Two of these plates, 25 mm apart, form each shank of a six-legged robot, which makes 120 a year. From the knee axis, with x down the leg, a block's 23.97 mm boss passes through at the origin and has M4 threads at (20, -1), (20, 10) and (34, 10) mm; a 12 mm pin at (52, 0) takes the rod that works the knee, and an ankle block has M4 threads at x = 147 and 167, y = ±12 mm. In the plates' own planes, foot parts begin at x = 181 mm. The rod pushes or pulls with up to 3.7 kN per shank, against up to 408 N across the leg at the sole, 235 mm from the knee; a 6 mm setting pin must also enter at (68, 0).

The load lies mostly in the plate's plane, which suits flat sheet on edge. I laser-cut the outline from 3.42 mm 7075-T6 and then drill the fitted holes.

The plate starts with a 16.5 mm radius round the knee and widens to 38 mm at the ankle, where the screws sit in pairs. It ends at 177 mm, 4 mm short of the foot parts.

The highest bending is at the rod pin. Each plate takes half of 408 × 183 mm, or 37 Nm. With a 12 mm hole in about 34.5 mm of width, the section modulus is 650 mm³, which gives 57 MPa, far below this alloy's yield. That leaves room for two slots, 14 and 18 mm wide, further down, where the moment is smaller. All holes go straight through, so the same plate serves both sides.

The part in CadQuery (millimetres):

```python
"""Shank plate."""

import math
import cadquery as cq

CLEAR = {3: 3.4, 4: 4.5, 5: 5.5, 6: 6.6}
CRANK = 52
NEEDLE = (12, 16, 10)
KNEE_BOSS = 24
SHANK_T = 3.42
KNEE_R = 16.5
SHANK_END = 177
SHANK_END_W = 38
SHANK_SLOTS = [(88, 22, 14), (122, 28, 18)]
SHANK_PIN_HOLE = (68, 0)
KNEE_SCREWS = [(20, -1), (20, 10), (34, 10)]
ANKLE_SCREWS, FOOT_SCREWS = [(147, -12), (147, 12)], [(167, -12), (167, 12)]
END_R = 2  # corner radius at the ankle end


def polar(r, angle):
    return r * math.cos(math.radians(angle)), r * math.sin(math.radians(angle))


# The long sides are tangent to the knee circle and to the end corners
cx, cy = SHANK_END - END_R, SHANK_END_W / 2 - END_R
side = math.degrees(math.atan2(cy, cx) + math.acos((KNEE_R - END_R) / math.hypot(cx, cy)))
knee_x, knee_y = polar(KNEE_R, side)
end_x, end_y = polar(END_R, side)
mid_x, mid_y = polar(END_R, side / 2)

plate = (
    cq.Workplane("XY")
    .moveTo(knee_x, -knee_y)
    .lineTo(cx + end_x, -cy - end_y)
    .threePointArc((cx + mid_x, -cy - mid_y), (SHANK_END, -cy))
    .lineTo(SHANK_END, cy)
    .threePointArc((cx + mid_x, cy + mid_y), (cx + end_x, cy + end_y))
    .lineTo(knee_x, knee_y)
    .threePointArc((-KNEE_R, 0), (knee_x, -knee_y))
    .close()
    .extrude(SHANK_T)
)

for x, length, width in SHANK_SLOTS:
    plate = plate.cut(cq.Workplane("XY").center(x, 0).slot2D(length, width).extrude(SHANK_T))

result = (
    plate.faces(">Z").workplane(origin=(0, 0, 0)).tag("top")
    .hole(KNEE_BOSS)
    .workplaneFromTagged("top").pushPoints([(CRANK, 0)]).hole(NEEDLE[0])
    .workplaneFromTagged("top").pushPoints(KNEE_SCREWS + ANKLE_SCREWS + FOOT_SCREWS).hole(CLEAR[4])
    .workplaneFromTagged("top").pushPoints([SHANK_PIN_HOLE]).hole(6)
)
```
